A sensor post on a driverless truck has a flat turn lamp on each side, near its top. The lamp's inner end must not leave an open gap beside the post. This part fills that gap.

- Post: steel tube, 95.25 mm across, with a flat side about 57 wide between its rounded corners.
- Lamp: 50 wide and 10 high. Its inner end stands 3.44 from the post's side.
- The lamp's plug spigot, 9.5 across, enters a 10.5 hole in the post. The hole's axis is 23 below the rim of the post's cap.
- The cap goes on after this part and must not touch it.
- No load. Painted with the post. 600 a year.

A flat plate welded to the post's side does the job. Sheet of 3.04 mm fills the 3.44 gap and leaves 0.4 for paint and for fitting the lamp.

It is 50 wide, like the lamp, and so stays on the tube's flat side, clear of the rounded corners. The height is 44, with its top edge 1 mm below the cap's rim. The 10.5 hole for the spigot then falls at mid-height, and the plate can go on either way up and on either side.

S235 suits the weld to the post. The weld runs along the two upright edges only: even a 2 mm bead on the top edge would meet the cap, which is 1 mm away. The laser cuts outline, 3 mm corner radii and hole in one pass, and there is nothing to bend.

The model, in CadQuery:

```python
"""Post cheek. z = 0 is its top edge, 1 below the rim of the post's cap."""

import cadquery as cq

T3 = 3.04
POST_TOP = 1833
CAP_POCKET = 15
CAP_SCREW_Z = 8
WING_DROP = 25
WING_Z, POST_CHEEK_Z = POST_TOP - CAP_SCREW_Z - WING_DROP, POST_TOP - CAP_POCKET - 1
LAMP_T = 10
LAMP_WAY = 10.5

result = (
    cq.Workplane("XY")
    .box(T3, 50, 44)
    .translate((0, 0, -44 / 2))
    .edges("|X")
    .fillet(3)
    .faces(">X")
    .workplane(origin=(0, 0, WING_Z - LAMP_T / 2 - POST_CHEEK_Z))
    .hole(LAMP_WAY)
)
```
